A chain drives the auger of an underwater dredging head. Its grease-filled case has a wall in two halves between a side plate and a rim; this is the rear half. The datum is the auger's axis, x rearward, y up.

- Side plate and rim are parallel, 46 mm apart.
- The rim's outside has corners at (102, 313), (226, 238), (54, −81), (−90, −81) and (−90, 32), each with a 10.8 mm radius. The wall is flush with it.
- The front half ends, on its inner face, at (162, 271) on the top edge and (−20, −76) on the bottom edge.
- The chain sweeps 64 mm around the datum and around the motor's axis at (108, 187).
- 1 bar of water outside; knocks from stones.
- All joints must hold grease in and water out.
- 40 a year.

Between side plate and rim the wall spans only 46 mm, so water pressure hardly matters: 0.75 × 0.1 × 46² / 4.76² = 7 MPa. I choose 4.76 mm sheet for knocks and for easy welding all round. S235 is strong enough and folds well.

One strip covers the whole rear side. It has legs of about 68, 355 and 71 mm and two folds, so both corners are solid metal and only the two ends need a seam. Those ends lie on straight runs, where a butt weld is easy to reach and no bend has to match another.

The folds have an inner radius of 6 mm. With the sheet's thickness that makes 10.8 mm outside, which follows the rim's corners. The long leg stands 81 mm from the auger's axis and 75 mm from the motor's, and so clears the chain by at least 11 mm. The blank is a plain laser-cut rectangle.

CAD program (CadQuery, mm):

```python
"""Case rear wall. The auger's axis lies at (-316, -229) here; z runs from the rim to the side plate."""

import math
import cadquery as cq

T5 = 4.76
CASE = [(-406, -310), (-406, -197), (-214, 84), (-90, 9), (-262, -310)]  # outside of the chain case
CASE_DEPTH = 46
CASE_BEND = 6


def polar(r, degrees, about=(0, 0)):
    return (about[0] + r * math.cos(math.radians(degrees)), about[1] + r * math.sin(math.radians(degrees)))


def heading(a, b):
    return math.degrees(math.atan2(b[1] - a[1], b[0] - a[0]))


def beside(a, b, along, left=0):
    """The point so far along the line from a to b, and so far to its left."""
    return polar(left, heading(a, b) + 90, polar(along, heading(a, b), a))


def meet(a, b, c, d):
    """Where the line through a and b crosses that through c and d."""
    ab, cd, ac = cq.Vector(b) - cq.Vector(a), cq.Vector(d) - cq.Vector(c), cq.Vector(c) - cq.Vector(a)
    p = cq.Vector(a) + ab * (ac.cross(cd).z / ab.cross(cd).z)
    return (p.x, p.y)


def shifted(line, left, closed=False):
    """A run of corners, moved sideways."""
    runs = [(beside(a, b, 0, left), beside(a, b, math.dist(a, b), left)) for a, b in zip(line, line[1:] + line[:closed])]
    corners = [meet(*p, *q) for p, q in zip(runs, runs[1:])]
    return [meet(*runs[-1], *runs[0]), *corners] if closed else [runs[0][0], *corners, runs[-1][1]]


def bent_sheet(inner, thickness, radius, depth):
    """A bent sheet whose inner face runs clockwise through these corners."""
    outer = shifted(inner, thickness)
    sheet = cq.Workplane("XY").polyline(inner + outer[::-1]).close().extrude(depth)
    for corners, r in ((inner[1:-1], radius), (outer[1:-1], radius + thickness)):
        for x, y in corners:
            sheet = sheet.edges(cq.selectors.NearestToPointSelector((x, y, depth / 2))).fillet(r)
    return sheet


CASE_IN = shifted(CASE, -T5, closed=True)
CASE_SEAMS = beside(CASE_IN[0], CASE_IN[4], 65), beside(CASE_IN[2], CASE_IN[3], 68)
CASE_REAR_LINE = [CASE_SEAMS[1], *CASE_IN[3:], CASE_SEAMS[0]]

result = bent_sheet(CASE_REAR_LINE, T5, CASE_BEND, CASE_DEPTH)
```
